To print flux, a wiper is drawn at 100 mm/s across a thin steel stencil, leaning at 60° to it, and must clean a strip 300 mm wide in one pass. All heights are measured up the wiper from its working edge. A flat aluminium seat 320 mm long backs it from 12 to 34 mm, where a ledge closes it off above, with three M4 threads at 23 mm, one in the middle and one 130 mm to each side. A steel strip clamps it from the front between 12 and 33 mm. The pressing force is 64 N, spread along the edge. The edge must be set parallel to the stencil by hand. Flux and alcohol wet it. The machines take 40 a year, without spares.

The edge must follow the stencil without scratching it and stand flux and alcohol, which points to polyurethane. A plain rectangle cut from 8 mm sheet needs no mould.

It is 320 mm long, 10 mm more than the strip at each end, and 34 mm high to fill the seat. Of that, 12 mm stands free below the clamp. At 60° the pressing force puts 64 × cos 60° = 32 N across the blade. The stencil's drag bends it the same way: with friction taken as 0.5, it adds 0.5 × 64 × sin 60° = 28 N. The stress at the clamp is then 60 × 12 / (320 × 8² / 6) = 0.21 MPa. So it stays nearly straight, and the angle at the edge holds.

The three holes are 6 mm for M4 screws. That lets either end be lowered from the ledge by up to 1 mm, to set the edge level before the clamp is tightened. The holes lie evenly about the middle, so a worn blade can be turned back to front to use the second corner of its working edge.

The part in CadQuery (millimetres):

```python
"""Flux blade."""

import cadquery as cq

BLADE = (320, 34, 8)
BLADE_SCREWS = [(x, 23) for x in (-130, 0, 130)]

result = (
    cq.Workplane("XY")
    .box(*BLADE, centered=(True, False, False))
    .pushPoints(BLADE_SCREWS)
    .circle(6 / 2)  # room to set it level
    .cutThruAll()
)
```
